Users of a robot arm add sensor cables of their own, and need a fixed point for them near the elbow.

- The arm offers a flat, faced aluminium pad. Datum: the pad's face, with x across the arm.
- Two M5 threads go through the pad's wall at x = 18 and x = 38, on one line.
- The part must guide one cable of up to 8 mm, running along x, about 20 mm off the pad.
- The cable's weight and the arm's acceleration pull with up to 50 N in any direction.
- A hex key must reach both screws from above.
- Indoors, in a welding shop.
- 300 pieces a year, at the lowest cost that does the job.

A cable held 20 mm off a flat pad needs a foot and an upright, so one bend in a strip does it. I use 2 mm DC01 sheet, 18 mm wide, laser cut, bent once and zinc plated.

The foot is 40 mm long, with two 5.5 mm holes over the pad's threads. The upright stands 10 mm beyond the second screw's middle, measured to its inner face. An 8.5 mm screw head then stays clear of the bend, and the key has a free way down.

The eye is 9 mm across for an 8 mm cable, with its centre 21 mm off the pad. It leaves 4.5 mm of sheet on both sides and above, and 4 mm at the faces, where its rims are rounded. A plain cut eye has sharp rims, and a cable that moves with the arm and pulls with up to 50 N would chafe on them. Both rims therefore have a radius of 0.5 mm, cut on the flat blank before it is bent and plated.

The worst pull is along the cable, which bends the upright: 50 N × 19 mm = 950 N mm on a section of 18 × 2²/6 = 12 mm³, or about 80 MPa. DC01 yields at 140 MPa or more.

The model, in FreeCAD:

```python
"""Dress bracket. z = 0 is the pad's face; y runs along the arm, and the line of the two screws lies at y = 470."""

import math

import FreeCAD as App
import Part
from FreeCAD import Vector

CLEAR = {3: 3.4, 4: 4.5, 5: 5.5, 6: 6.6, 8: 9, 10: 11}
BRACKET_SCREWS = [(18, 470), (38, 470)]
SHEET = 2
BRACKET_SPAN, BRACKET_HIGH, BRACKET_WIDE = (10, 50), 30, 18  # an eye for the user's cables
BRACKET_EYE = 9
EYE_RIM = 0.5  # radius on both rims of the eye, so that the cable doesn't chafe; cut before bending and plating

(x0, x1), middle = BRACKET_SPAN, BRACKET_SCREWS[0][1]
y0 = middle - BRACKET_WIDE / 2
bend = Vector(x1 - 2 * SHEET, y0, 2 * SHEET)
diagonal = Vector(math.sqrt(0.5), 0, -math.sqrt(0.5))

a = Vector(x0, y0, 0)
b = Vector(bend.x, y0, 0)
c = Vector(x1, y0, bend.z)
d = Vector(x1, y0, BRACKET_HIGH)
e = Vector(x1 - SHEET, y0, BRACKET_HIGH)
f = Vector(x1 - SHEET, y0, bend.z)
g = Vector(bend.x, y0, SHEET)
h = Vector(x0, y0, SHEET)
profile = Part.Wire([
    Part.LineSegment(a, b).toShape(),
    Part.Arc(b, bend + diagonal * (2 * SHEET), c).toShape(),
    Part.LineSegment(c, d).toShape(),
    Part.LineSegment(d, e).toShape(),
    Part.LineSegment(e, f).toShape(),
    Part.Arc(f, bend + diagonal * SHEET, g).toShape(),
    Part.LineSegment(g, h).toShape(),
    Part.LineSegment(h, a).toShape(),
])
bracket = Part.Face(profile).extrude(Vector(0, BRACKET_WIDE, 0))

for x, y in BRACKET_SCREWS:
    bracket = bracket.cut(Part.makeCylinder(CLEAR[5] / 2, SHEET + 2, Vector(x, y, -1)))

eye = Part.makeCylinder(BRACKET_EYE / 2, SHEET + 2, Vector(x1 - SHEET - 1, middle, BRACKET_HIGH - BRACKET_EYE), Vector(1, 0, 0))
bracket = bracket.cut(eye)
rims = [edge for edge in bracket.Edges if isinstance(edge.Curve, Part.Circle) and abs(edge.Curve.Radius - BRACKET_EYE / 2) < 1e-4]
bracket = bracket.makeFillet(EYE_RIM, rims)

result = bracket
Part.show(result)
```
